A 95 kg battery pack stands in a vehicle hull between two square steel tubes that run across it. Design the bearer for one side of the pack; each vehicle has two, so 80 a year.

Take the midpoint between the tubes as datum. The tubes' centres lie 283 mm ahead and behind, they are 50 mm wide, and their tops are level. A bulkhead of 1.5 mm sheet stands along the middle of each tube's top, and the bearer must end short of it. The pack's foot is 4 mm thick and 390 mm long, and reaches 13 mm outboard of its screws. Each side is held by two M8 × 12 screws, 165 mm ahead of and behind the datum. The pack's underside may stand at most 20 mm above the tubes.

Allow three times the weight for rough ground. The pack goes in from above, with no access below. Every kilogram counts.

With no access from below, the screws need threads in the bearer itself. That suggests a flat S355 bar, 8 mm thick: the M8 × 12 screws pass the 4 mm foot and fill all 8 mm of thread. It is laser-cut, then drilled and tapped, and welded onto the tubes.

At 554 mm long it rests 19 mm on each tube, which leaves room for the end welds. It is 40 mm wide.

At three times the weight each screw brings 700 N, 93 mm from the tube's edge: 65 N m. At the screw holes that gives 191 MPa. Between the screws the pack's foot bridges the bar, so I cut a slot of 280 × 20 mm there and save 0.35 kg. Even if the foot gave no help, the two remaining strips would see 305 MPa, still under the 355 MPa yield.

CAD program (CadQuery, mm):

```python
"""Battery rail."""

import cadquery as cq

CROSS_YS = (393, 790, 1356)
RAIL_W = 40
RAIL_T = 8
RAIL_SLOT = (280, 20)
BATTERY_SCREW_Y = 165
SIDES = (1, -1)
RAIL_LENGTH = CROSS_YS[2] - CROSS_YS[1] - 12

result = (
    cq.Workplane("XY")
    .box(RAIL_W, RAIL_LENGTH, RAIL_T, centered=(True, True, False))
    .edges("|Z")
    .fillet(3)
    .cut(cq.Workplane("XY").slot2D(*RAIL_SLOT, angle=90).extrude(RAIL_T))
    .cut(
        cq.Workplane("XY")
        .pushPoints([(0, s * BATTERY_SCREW_Y) for s in SIDES])
        .circle(4)  # M8
        .extrude(RAIL_T)
    )
)
```
